A spiral carton conveyor climbs round a column, and this bracket carries its belt at one point; 13,200 are needed a year. Radii are from the column's axis, heights from the belt's deck. The column offers a flat land 30 mm wide at radius 299.6, with a vertical T-slot (mouth 11 mm) for M10 nuts. Two rails 4.76 mm thick, with inner faces at radii 591.4 and 704.1, reach from 23 to 93 mm below the deck; at four of a column's 33 arms two sections of them meet, with 9 mm holes 10 mm either side of the slot's plane, about 77 mm down; at the others they run through, with only the uphill hole. A sheet guard, inner face at radius 885.6, has holes at the same offsets, 72 and 124 mm down. The rails share 600 N, and take the chain's side pull themselves. Between radii 440 and 860 nothing may rise above 55 mm below the deck, and cartons pass 360 mm below it. Ties need two 9 mm holes near the column, at radii 358 and 332, 82 and 114 mm down.

One plate can reach all four neighbours if its ends and two tabs are folded out of it, so the arm is laser-cut from 6.35 mm steel, bent, tapped and powder-coated.

The web is 142 mm deep at the column and 77 mm from radius 405 outward. The root flange takes two M10 screws 90 mm apart. The load's 210 N m pulls the upper one with about 1.8 kN, over 117 mm to the flange's heel.

A notch lets the rails through. The tabs bent from its ends stand outside the rail pair, 28 mm high, with two M8 threads each, so two rail sections can meet on one arm. Under the notch 38 mm of web remains. Half the load on the outer rail, hung on its uphill screw 42 mm from the web's middle, gives 25 N/mm² in bending and 28 in torsion there, 54 combined. The tip flange has four M8 threads for the guard's seam.

CAD program (CadQuery, mm):

```python
"""Arm. It carries 600 N of belt and cartons at the local limit of 112 kg/m. Both rails are screwed to tabs that are bent out of its notch."""

import math
import cadquery as cq

GA14 = 1.9
PLATE = 4.76
PLATE_6 = 6.35
HEAVY_BEND_R = 8  # inside radius of bends in plate over 6
CLEAR = {6: 6.6, 8: 9, 10: 11, 12: 13.5, 14: 14.5, 16: 18}
BELT_R = 650
RISE = 711
SLOPE = math.atan(RISE / (2 * math.pi * BELT_R))
GUARD_R = 887.5
GUARD_SCREW_Z, SEAM_SCREW_Y = (-72, -124), 10
DECK_Z = 33
RAIL_X = 53.8
RAIL_BOTTOM = -59
RAIL_SCREW_Z = -77
CURVE_RELIEF, TAB_RELIEF = 0.3, 0.4  # room for the rails' curve: a rail's hollow side bears on the ends of its flat seat, as on the inner tab here
CHAIR_H = 28  # height of the tabs
LAND_R = 299.6
LAND_W = 30
ARM_Y, ARM_ROOT_Z, ARM_Z, ARM_KNEE, ARM_SCREW_Z = 29, (-33, -175), (-63, -140), 405, (-58, -148)
ARM_TIE_HOLES = ((358, -82), (332, -114))
ARM_T, ARM_TIP_W = PLATE_6, 22
ARM_TIP_R = math.sqrt((GUARD_R - GA14) ** 2 - ARM_TIP_W ** 2)
SIDES = (-1, 1)

INNER_RAIL_R = BELT_R - RAIL_X - PLATE
OUTER_RAIL_R = BELT_R + RAIL_X + CURVE_RELIEF

bend, back, seats = ARM_T + HEAVY_BEND_R, ARM_Y + ARM_T, (INNER_RAIL_R - TAB_RELIEF, OUTER_RAIL_R + PLATE)
root, tip = LAND_R + bend, ARM_TIP_R - bend


def flange(x, way, top, bottom, reach):
    """A flange bent square to the web, towards -y. x is its outside face, way the side (1 or -1) on which
    the web lies, reach its outside length."""
    outer, inner = (bend - r * math.sqrt(0.5) for r in (bend, HEAVY_BEND_R))
    return (
        cq.Workplane("XY", origin=(x, back, bottom))
        .moveTo(way * bend, 0)
        .threePointArc((way * outer, -outer), (0, -bend))
        .lineTo(0, -reach)
        .lineTo(way * ARM_T, -reach)
        .lineTo(way * ARM_T, -bend)
        .threePointArc((way * inner, -inner), (way * bend, -ARM_T))
        .close()
        .extrude(top - bottom)
    )


# web, with rounded knees
edges = [[(root, a), (root + 8, a), (ARM_KNEE, b), (tip, b)] for a, b in zip(ARM_ROOT_Z, ARM_Z)]
arm = (
    cq.Workplane("XZ", origin=(0, back, 0))
    .polyline(edges[0] + edges[1][::-1])
    .close()
    .extrude(ARM_T)
    .edges("|Y")
    .edges(cq.selectors.BoxSelector((ARM_KNEE - 1, 0, -200), (ARM_KNEE + 1, 50, 0)))
    .fillet(40)
)

# flanges at the root and the tip
arm = arm.union(flange(LAND_R, 1, *ARM_ROOT_Z, back + LAND_W / 2))
arm = arm.union(flange(ARM_TIP_R, -1, *ARM_Z, back + ARM_TIP_W))

# notch for the rails
notch_w, notch_h = seats[1] - seats[0] + 2 * bend, DECK_Z + 10 - RAIL_BOTTOM
notch = (
    cq.Workplane("XY", origin=((seats[0] + seats[1]) / 2, back / 2, -notch_h / 2))
    .box(notch_w, back, notch_h)
    .edges("|Y")
    .fillet(5)
)
arm = arm.cut(notch)

# tabs outside the rail pair
for s, x in zip(SIDES, seats):
    arm = arm.union(flange(x, s, RAIL_SCREW_Z + CHAIR_H / 2, RAIL_SCREW_Z - CHAIR_H / 2, 2 * back - bend))

# screw holes: rails, land, guard and ties
rail_holes = (
    cq.Workplane("YZ", origin=(seats[0] - ARM_T, 0, 0))
    .pushPoints([(y, RAIL_SCREW_Z - y * math.tan(SLOPE)) for y in (-SEAM_SCREW_Y, SEAM_SCREW_Y)])
    .circle(8 / 2)
    .extrude(seats[1] - seats[0] + 2 * ARM_T)
)
land_holes = (
    cq.Workplane("YZ", origin=(LAND_R, 0, 0))
    .pushPoints([(0, z) for z in ARM_SCREW_Z])
    .circle(CLEAR[10] / 2)
    .extrude(ARM_T)
)
guard_holes = (
    cq.Workplane("YZ", origin=(ARM_TIP_R, 0, 0))
    .pushPoints([(s * SEAM_SCREW_Y, z) for s in SIDES for z in GUARD_SCREW_Z])
    .circle(8 / 2)
    .extrude(-ARM_T)
)
tie_holes = (
    cq.Workplane("XZ", origin=(0, back, 0))
    .pushPoints(ARM_TIE_HOLES)
    .circle(CLEAR[8] / 2)
    .extrude(ARM_T)
)

result = arm.cut(rail_holes).cut(land_holes).cut(guard_holes).cut(tie_holes)
```
